This part closes the top of a helicopter's frame and carries the gearbox and the tail. Measure x forward from the mast and y to the left.

Below it, the frame's flanges run from x −330 to 196 at y ±102 to ±128, with M5 threads at x −270, −130, 10, 140, y ±118. The engine starts at x 196. On top sit the gearcase (M6 at x ±64, y ±60), the boom carrier (M6 at x −225, −400, −475, y ±62) and four M5 studs of the fuel tray's posts (x −104, −314, y ±64). An electronics case hangs behind the frame on 4.2 mm screws at x −350, −440, y ±101; its rim is 214 wide. Looms need 28 mm grommet holes at (−150, ±20), (130, 80) and (−440, −40). Cable ties hold looms under the part at (−240, 88), (−90, 88), (50, 86) and (−262, −88), each through two holes 10 apart along y.

Rotor lift pulls the gearcase up with as much as 1.9 kN. The mast's 215 N m passes aft to the boom. We need 150 a year.

Everything here bolts to one plane, so the part is a flat laser-cut plate, 696 long and 256 wide over the flanges.

Lift sets the thickness. Each side takes 950 N from the gearcase's screws at y 60 to the flange screws at y 118, which is 55 N m. On a strip about 190 wide and 3 thick that is 193 MPa, within the 275 of 6061-T6. A 2 mm plate would reach 434. The mast's torque acts in the plate's own plane and gives only about 11 MPa at the rear loom hole.

Behind the frame the plate runs on to x −500, so that all six boom screws land on it, and narrows to the case's 214. The gearcase and boom threads are M6 clinch nuts pressed in from below, so both are bolted on from above. The gearcase can follow after the frame is closed. The boom carrier goes on before, because the fuel tank's posts stand on it and the nuts of their studs sit under the plate.

CAD program (CadQuery, mm):

```python
"""Deck."""

import cadquery as cq

FRAME_X = (-330, 225)
FLANGE_Y = 128
DECK_T = 3
DECK_BOLTS = [(x, s * 118) for x in (-270, -130, 10, 140) for s in (1, -1)]
CARRIER_BOLTS = [(x, s * 62) for x in (-225, -400, -475) for s in (1, -1)]
LOOM_HOLES, LOOM_D = [(-150, -20), (-150, 20), (130, 80), (-440, -40)], 28  # in the deck
DECK_TIES, POD_TIE = [(-240, 88), (-90, 88), (50, 86)], (-262, -88)
CASE_BOLTS = [(x, s * 101) for x in (-350, -440) for s in (1, -1)]
ENGINE_X = 196
FOOT_BOLTS = [(x, y) for x in (64, -64) for y in (60, -60)]
TRAY_POSTS = [(x, s * 64) for x in (-104, -314) for s in (1, -1)]


def both_sides(half):
    return [*half, *((u, -v) for u, v in half[::-1])]


CLINCH = {4: (5.4, 7.9, 2), 5: (6.4, 8.7, 2), 6: (8.7, 11, 4)}  # shank, body, height


def tie_holes(bridges):
    return [(x, y + v) for x, y in bridges for v in (5, -5)]


deck = (
    cq.Workplane("XY")
    .polyline(both_sides([(ENGINE_X, FLANGE_Y), (FRAME_X[0], FLANGE_Y), (-366, 107), (-460, 107), (-500, 96)]))
    .close()
    .extrude(DECK_T)
    .edges("|Z")
    .fillet(6)
    .faces(">Z")
    .workplane(origin=(0, 0, DECK_T))
    .pushPoints(DECK_BOLTS + TRAY_POSTS)
    .hole(5.8)
    .pushPoints(FOOT_BOLTS + CARRIER_BOLTS)
    .hole(CLINCH[6][0])
    .pushPoints(CASE_BOLTS + tie_holes([*DECK_TIES, POD_TIE]))
    .hole(4.8)
    .pushPoints(LOOM_HOLES)
    .hole(LOOM_D)
)

result = deck
```
